In a palm-sized walking robot, a plastic leg 2.5 mm thick, with a reamed 3 mm hole, swings on the end of a servo's plastic arm. An M1.6 screw comes through the arm, and a 4 mm washer and two nuts close the joint on the leg's far side. The nuts must be tight, yet the leg must swing freely without rubbing on the arm, under up to 6 N at the knee. Design the piece that makes this possible, for 60 joints a year.

Tight nuts and a free leg need a solid path for the clamping force that goes round the leg. A small brass sleeve gives that: the screw clamps it between arm and washer, and the leg turns on it.

The barrel is 2.8 mm long in a 2.5 mm leg, which leaves 0.3 mm of end play. At its root a flange, 5 mm across and 0.3 mm thick, holds the leg off the arm. The outside is 2.9 mm for the 3 mm hole, and the bore is 1.7 mm for the screw.

Pressure is low, 6 / (2.9 × 2.5) = 0.8 MPa, so acetal or nylon runs dry on it. The joint is short, and its 0.1 mm of play shows as wobble at the foot, which a toy can bear. All of it is turned from bar in free-cutting brass.

CAD program (CadQuery, mm):

```python
"""Pivot sleeve."""

import cadquery as cq

SHANK = 2.5
PIVOT_D = 2.9
PIVOT_BORE = 1.7
PIVOT_FLANGE = 0.3
PIVOT_PLAY = 0.3


def flanged(bore_d, d, length, flange_d, flange, lead=0.3):
    """A flange below z = 0, and a barrel with a lead-in above it."""
    return [(bore_d / 2, -flange), (flange_d / 2, -flange), (flange_d / 2, 0), (d / 2, 0), (d / 2, length - lead), (d / 2 - lead, length), (bore_d / 2, length)]


PIVOT_SLEEVE = flanged(PIVOT_BORE, PIVOT_D, SHANK + PIVOT_PLAY, 5, PIVOT_FLANGE, 0.1)

result = cq.Workplane("XZ").polyline(PIVOT_SLEEVE).close().revolve(360, (0, 0), (0, 1))
```
